When power is off, service staff must be able to raise a needle by hand from the front of a robot arm, with an ordinary screwdriver. The drive rod ends there in a round stub of 3.99 mm with a 0.3 chamfer at its tip. Its tip lies 1.35 behind the arm's front face, inside a recess 10.5 in diameter and 4 deep, and it turns in a bearing behind. Give the rod an end that a screwdriver can turn. The needle may resist with 15 N, which acts on the rod at a radius of 5.73 mm. The part is exposed to splashes and wiping with solvent. It must not rub in the recess. One to each arm, 100 a year.

The torque is 15 x 5.73 = 86 N mm. A slot across the bare 4 mm stub would be short and hard to reach down the recess, so I put a larger head on it: 10 mm across, 0.25 clear all round, and 4.5 long. It is turned from 303 stainless, which machines freely and stands wiping.

A blind hole of 4.05 takes the stub with a film of retaining compound. The cap sits 0.3 off the recess's floor, so the stub enters 2.35 mm. Less the stub's chamfer, 2.05 mm of that bonds. The bond area is about 26 mm², and 43 N at its 2 mm radius makes 1.7 MPa, an easy load. The hole is 2.8 deep and leaves room for surplus compound. It does not stop the cap, which would meet the recess's floor 0.15 before the stub reaches the hole's end, and rub. So the cap is pressed in with a flat bar across two 0.8 shims on the arm's front face, and left there until the compound has set.

The screwdriver slot is 1 wide and 0.8 deep. The cap stands 0.8 proud of the arm, so the whole slot is in reach. Between slot and hole 0.9 mm of metal remains.

The part in CadQuery (millimetres):

```python
"""Rod cap. Slotted, so that the needle's drive can be turned by hand.

z = 0 on its inner face, 3.7 behind the arm's front face; z points out of the arm, to the front.
"""

import cadquery as cq

ROD_CAP_D = 10
DRIVER_SLOT = (1, 0.8)
ROD_END_D = 4


def barrel(d, z0, z1):
    return cq.Workplane("XY", origin=(0, 0, z0)).circle(d / 2).extrude(z1 - z0)


def driver_slot(z0, z1):
    return (
        cq.Workplane("XY", origin=(0, 0, z0))
        .rect(DRIVER_SLOT[0], 2 * ROD_CAP_D)
        .extrude(z1 - z0)
    )


cap = (
    barrel(ROD_CAP_D, 0, 4.5)
    .faces(">Z")
    .edges()
    .chamfer(0.3)
    .cut(barrel(ROD_END_D + 0.05, 0, 2.8))
    .cut(driver_slot(4.5 - DRIVER_SLOT[1], 4.5))
)

result = cap
```
